- Closes the end of a small gimbal motor and holds its back bearing.
- Datum: the motor drum's open end, on the shaft's axis; plus is outward. The drum is 29 inside and 33 outside; its coils end at -4.5.
- Bearing: 16 outside, 5 wide, from -4 to +1. It must slide, pushed inward by a wave spring (13 x 15.8) that gives 15 N at 0.7 high.
- The inner ring is 10.6 across and turns, with an 8 mm shaft.
- Sensor board: 28.6 across, underside at +2.5, two M2 screws at 11.5 each side of the axis.
- Three thin motor wires in a 3 mm sleeve pass to the board, 11.5 out, square to the screws.
- An outer cap with a 30.6 bore presses on, from +1 outward.
- 6,000 a year.

Two fits matter, and they must be concentric: the bearing's seat and the spigot in the drum. I turn both in one chucking, from 6061.

The seat is 16.02 mm, so the bearing slides and the spring can take up the play. A shoulder at its outer end backs the spring, which has its 0.7 mm of height there. The hole through the shoulder is 12.6 mm: clear of the turning inner ring, yet small enough to hold the spring.

The spigot is 29.04 mm with a lead-in, a light press in the 29 mm drum. A 1 mm flange, 32.4 across, stops it at the drum's end and gives the cap its shoulder. Beyond that a 30.66 mm step takes the cap, also pressed.

The outer face is flat at +2.5 and carries the sensor board, which sets its distance from the shaft's magnet. The M2 holes and the wires' hole run right through and are drilled afterwards.

The part in CadQuery (millimetres):

```python
"""End shield. z points outward and counts from the drum's output face: the brief's datum, the drum's open end, is at z = 19 (DRUM_L)."""

import cadquery as cq

SIDES = (1, -1)
DRUM_L = 19
BEARING_688 = (8, 16, 5)
BACK_BEARING_Z = 15
HALL_Z = 21.5
SPRING_ROOM = 0.7
SPRING_Z = BACK_BEARING_Z + BEARING_688[2]
SHIELD_SEAT = [(6.3, HALL_Z), (6.3, SPRING_Z + SPRING_ROOM), (8.01, SPRING_Z + SPRING_ROOM), (8.01, BACK_BEARING_Z + 0.3), (8.3, BACK_BEARING_Z)]
SHIELD_RIM = [(14.52, DRUM_L), (16.2, DRUM_L), (16.2, DRUM_L + 1), (15.33, DRUM_L + 1), (15.33, HALL_Z - 0.3), (15, HALL_Z)]
END_SHIELD = SHIELD_SEAT + [(14.2, BACK_BEARING_Z), (14.52, BACK_BEARING_Z + 0.4)] + SHIELD_RIM
HALL_SCREW_R = 11.5
LEAD_HOLE = 3


def turned(profile):
    """A piece turned about z from its (radius, height) profile."""
    return cq.Workplane("XZ").polyline(profile).close().revolve(360, (0, 0, 0), (0, 1, 0))


disc = (
    turned(END_SHIELD)
    .copyWorkplane(cq.Workplane("XY", origin=(0, 0, HALL_Z)))
    .pushPoints([(s * HALL_SCREW_R, 0) for s in SIDES])
    .hole(2)
    .pushPoints([(0, HALL_SCREW_R)])
    .hole(LEAD_HOLE)
)

result = disc
```
